A rack-mounted controller has a lift-off cover of 1.5 mm DC01 steel, 429 mm wide. This part keeps the cover from bowing across its width while it is off the case.
- Datum: the middle of the stiffened line, on the cover's underside; x across, y forwards, z down.
- The cover offers six round pads, 12 mm across and 0.2 mm proud, at x ±30, ±110 and ±190, y 0. Three 4 mm locating holes lie at x 0 and ±180, y 0.
- Room: side walls at x ±215, a cross wall's rear face at y 11, grommets from z 14 down.
- Load: the cover's own weight, about 2 kg, held by its side edges. Once it is on the case, the cross wall carries any hand that leans there.
- The cover is zinc plated with this part already on it.
- 500 a year, for room air at 5 to 40 °C.

The cover needs depth across its width, and there are only 14 mm below it. I fold a 410 mm strip of 1.5 mm sheet into an angle, 18 mm wide and 12 mm deep. The upright leg does the work: by itself it has 1.5 × 12³/12 = 216 mm⁴, against 18 × 1.5³/12 = 5 mm⁴ for the flat leg.

It is DC01 like the cover, so the two can be spot-welded at the pads and plated together. Laser cutting and one bend need no tool of their own at 500 a year.

The bend takes 3 mm of the 18 mm, which leaves 15 mm flat. The 12 mm pads sit wholly on that flat. The leg is on the front edge, 2 mm short of the cross wall, so the cover can be lowered without catching. Its lower edge lies 12.2 mm under the cover and clears the grommets.

Three 4 mm holes match those in the cover, so pins can hold both in line for welding.

The model, in OpenSCAD:

```openscad
// Cover rib, drawn in its place in the case: x from the outside of the left wall, y forwards from the outside of the rear wall, z up from the case's underside.
// The brief's datum lies at [MID, RIB_Y, UNDER_COVER]; its z runs down.

$fn = 96;

WIDTH = 433;
HEIGHT = 131;
MID = WIDTH / 2;
SHEET = 1.5;  // every inside radius is one thickness
ROUND = 2 * SHEET;
UNDER_COVER = HEIGHT - SHEET;  // the cover rests on all that reaches this height
RIB_Y = 243;
PAD_H = 0.2;
JIG_D = 4;
JIG_HOLES = [for (k = [-1, 0, 1]) [MID + 180 * k, RIB_Y]];
RIB_L = 410;
RIB_W = 18;
RIB_H = 12;
eps = 0.01;

top = UNDER_COVER - PAD_H;
edge = RIB_Y + RIB_W / 2;

// The section within radius r of the bend, filled down to its free ends and over past them.
module under_bend(r, over = 0) {
    y = edge - RIB_W - over;
    z = top - RIB_H - over;
    centre = [edge - ROUND, top - ROUND];
    hull() {
        translate(centre) circle(r);
        polygon([[y, z], [centre[0] + r, z], centre, [y, centre[1] + r]]);
    }
}

module profile() {
    difference() {
        under_bend(ROUND);
        under_bend(SHEET, eps);
    }
}

module rib() {
    difference() {
        translate([MID - RIB_L / 2, 0, 0])
            rotate([90, 0, 90])
                linear_extrude(RIB_L) profile();
        for (p = JIG_HOLES)
            translate([p[0], p[1], top - SHEET - eps])
                cylinder(d = JIG_D, h = SHEET + 2 * eps);
    }
}

rib();
```
